A filament spool rolls on two rollers on a printer's roof. Design the piece that holds one roller; two stand opposite each other. Origin on the roof under the spool's middle, y toward this roller, mm.
- Roller: 104 long, 24 across with end collars of 28, on a loose 5 mm axle 132 long. Its bearings' inner rings are 8.5 across.
- Axle 17 above the roof, at y = 87.9 for 310 mm spools or y = 58 for 200 mm ones. Staff change it over.
- Spools are 90 wide and weigh up to 3 kg.
- A metal band wraps the outside: inner faces at x = ±66.1 and y = 116.1, inner corner radius 16. Its M5 bolts come through at x = 0 and ±40, 18 up.
- M3 screws rise through the roof at x = ±59, y = 68.
- 40 pieces a year.

The roller needs a bearing point at each end and open space between, so the part is a U: two cheeks 12.6 mm thick joined by an 8 mm outer wall. The wall takes the band's bolts.

Each cheek has both axle holes, 5.1 mm, so changing spool size means unbolting the band and moving the axle. The axle has no fixing of its own: the band's sides stand 0.1 mm beyond its ends and keep it in.

Around each hole a pad 8.4 across stands 0.6 proud. It touches only the bearing's inner ring, so the roller cannot rub on the cheek; 0.4 mm is left at each end. The block is 28 mm high, which leaves 8.5 mm of plastic over the axle. The outer corners have radius 17, clear of the band's.

It prints in ASA on its roof face, which also receives two M3 inserts. The load per roller, about 17 N, is slight.

The part in CadQuery (millimetres):

```python
"""Roller block. Here y points away from the roller, so the brief's y = 87.9 is y = -87.9."""

import math
import cadquery as cq

CELL = 20
SLIDE = 0.4
Z_BEAM = 1479
Z_ROOF = Z_BEAM + CELL / 2
ROOF = 5
M5 = 5.5
INSERT = 4
SPOOL_D = 310
Z_SPOOL = 1653
Z_CRADLE = Z_ROOF + ROOF
ROLLER_D = 24
ROLLER_L = 104
Z_ROLLER = 1511
SMALL_ROLLER_Y = 58  # second place of the axles, for spools of 200
ROLLER_Y = math.sqrt(((SPOOL_D + ROLLER_D) / 2) ** 2 - (Z_SPOOL - Z_ROLLER) ** 2)
CRADLE_HALF = 68
CRADLE_LONG = 118
BAND = 1.9
BAND_R = 16
BAND_BOLTS, BAND_BOLT_Z, ROLLER_BLOCK_SCREWS = (-40, 0, 40), 18, (59, 68)

wide, back, axle = CRADLE_HALF - BAND - 0.5, BAND - CRADLE_LONG, Z_ROLLER - Z_CRADLE
axles = [(-y, axle) for y in (ROLLER_Y, SMALL_ROLLER_Y)]

yoke = (
    cq.Workplane("XY", origin=(0, back, 0))
    .box(2 * wide, 8 - SMALL_ROLLER_Y - back, 28, centered=(True, False, False))
    .edges("|Z")
    .edges("<Y")
    .fillet(BAND_R + 1)
)
yoke = yoke.cut(
    cq.Workplane("XY", origin=(0, back + 8, 0))
    .box(ROLLER_L + 2, -back - 8, 28, centered=(True, False, False))
)

for s in (-1, 1):
    yoke = yoke.union(
        cq.Workplane("YZ", origin=(s * (ROLLER_L / 2 + SLIDE), 0, 0))
        .pushPoints(axles)
        .circle(8.4 / 2)
        .extrude(s * 1)
    )
yoke = yoke.cut(
    cq.Workplane("YZ").pushPoints(axles).circle(5.1 / 2).extrude(wide, both=True)
)

yoke = yoke.cut(
    cq.Workplane("XY")
    .pushPoints([(s * ROLLER_BLOCK_SCREWS[0], -ROLLER_BLOCK_SCREWS[1]) for s in (-1, 1)])
    .circle(INSERT / 2)
    .extrude(7)
)
yoke = yoke.cut(
    cq.Workplane("XZ", origin=(0, back + 8, 0))
    .pushPoints([(x, BAND_BOLT_Z) for x in BAND_BOLTS])
    .circle(M5 / 2)
    .extrude(8)
)

result = yoke
```
